Please design the dark window in the front bumper of a robot vacuum. Infrared sensors behind it look out through it, and the owner shouldn't see them.

Take the robot's upright axis and the floor as datum. The bumper has a recess for the window. Its floor has a radius of 171 mm at a height of 34.1 mm, falling to 170.6 mm at 65.4 mm, and those heights are its lower and upper edges. It runs round the front and ends on both sides 7.9 mm ahead of the axis. The window will be welded to the recess's floor, which has openings in front of the sensors. The bumper's skin has a radius of 173.9 mm below the recess and 173.2 mm above.

On the left, as one faces the robot's front, a wall sensor needs a clear opening 26 mm long and 23 mm high with 10 mm corners. Its centre is 29 mm ahead of the axis and 50 mm high.

The robot weighs 4.5 kg and bumps into furniture at 0.3 m/s. We need 100,000 a year.

The piece has to pass infrared, look black and survive knocks. Polycarbonate does all three when dyed with a colour that is open to infrared, and injection moulding gives the long curve in one shot.

The wall is 2.2 mm thick throughout, so it cools evenly. The inner face follows the recess's cone with 0.04 mm to spare, and that cone also serves as draft. The band is 31.1 mm high, which leaves 0.1 mm at its lower and upper edges where they meet the recess's floor. The ends need more: the band is about 520 mm long, so if its shrinkage strays by 0.1%, each end moves by 0.26 mm, and the bumper's recess can stray as much the other way. With only 0.1 mm there too, each end could be 0.42 mm too long for the recess. The ends therefore stop 8.5 mm ahead of the axis, which leaves 0.6 mm.

The outer radius is 173.2 mm at the bottom and 172.8 mm at the top. The window therefore lies about 0.7 and 0.4 mm inside the bumper's skin, and a flat wall meets the bumper first.

The wall sensor's opening faces sideways, across the mould's pull, so it needs a slide of its own.

The model, in build123d:

```python
"""Window."""

import math
from build123d import *

DRAFT = 1
WINDOW_Z, WINDOW_TOP, WINDOW_SEAT, WINDOW_END = 34, 65.5, 171, -8
WALL_SENSOR_Y = -29
IR_Z = 50
ADD = Mode.ADD
CUT = Mode.SUBTRACT


def rect(x0, x1, y0, y1, r=0):
    with BuildSketch() as sketch:
        with Locations(((x0 + x1) / 2, (y0 + y1) / 2)):
            Rectangle(abs(x1 - x0), abs(y1 - y0))
        if r:
            fillet(sketch.vertices(), r)
    return sketch.face()


def panel(at, length, width, r=0):
    return rect(at[0] - length / 2, at[0] + length / 2, at[1] - width / 2, at[1] + width / 2, r)


def outline(*points, r=0):
    """A closed outline. A pair of points in the list is an arc through the first to the second."""
    here, edges = points[0], []
    for step in [*points[1:], points[0]]:
        if isinstance(step[0], tuple):
            edges.append(Edge.make_three_point_arc(here, *step))
        elif math.dist(here, step) > 1e-6:
            edges.append(Edge.make_line(here, step))
        here = step[1] if isinstance(step[0], tuple) else step
    with BuildSketch() as sketch:
        add(Face(Wire(edges)))
        if r:
            fillet(sketch.vertices(), r)
    return sketch.face()


def drafted(face, base, to, angle=DRAFT):
    """The sketch laid at height base and extruded to the other height, narrowing by the draft angle."""
    way = math.copysign(1, to - base)
    solid = Solid.extrude(face.moved(Pos(0, 0, base)), (0, 0, to - base))
    sides = [f for f in solid.faces() if abs(f.normal_at().Z) < 0.5]
    return solid.draft(sides, Plane((0, 0, base), z_dir=(0, 0, way)), angle) if angle else solid


def revolved(*profile, at=(0, 0)):
    """A profile of (radius, height) turned about an upright axis; its seam lies askew, clear of other features."""
    return Solid.revolve(Plane.XZ * outline(*profile), 360, Axis.Z).moved(Location((*at, 0), (0, 0, 97)))


def along_x(face, x0, x1):
    """A sketch in (y, z) extruded along x."""
    return Solid.extrude(Plane.YZ.offset(x0) * face, (x1 - x0, 0, 0))


def pad(faces, base, to, angle=DRAFT, mode=ADD):
    add([drafted(f, base, to, angle) for f in (faces if isinstance(faces, list) else faces.faces())], mode=mode)


def pocket(faces, mouth, floor, angle=DRAFT):
    pad(faces, mouth, floor, angle, CUT)


def wall_sensor_port():
    return along_x(panel((WALL_SENSOR_Y, IR_Z), 26, 23, 10), -200, -160)


low, high, r = WINDOW_Z + 0.2, WINDOW_TOP - 0.2, WINDOW_SEAT + 0.04
with BuildPart() as window:
    add(revolved((r, low), (r + 2.2, low), (r + 1.8, high), (r - 0.4, high)))
    pocket(rect(-180, 180, WINDOW_END - 0.5, 180), 0, 90, 0)  # the ends leave room for stray shrinkage
    add(wall_sensor_port(), mode=CUT)

result = window.part
```
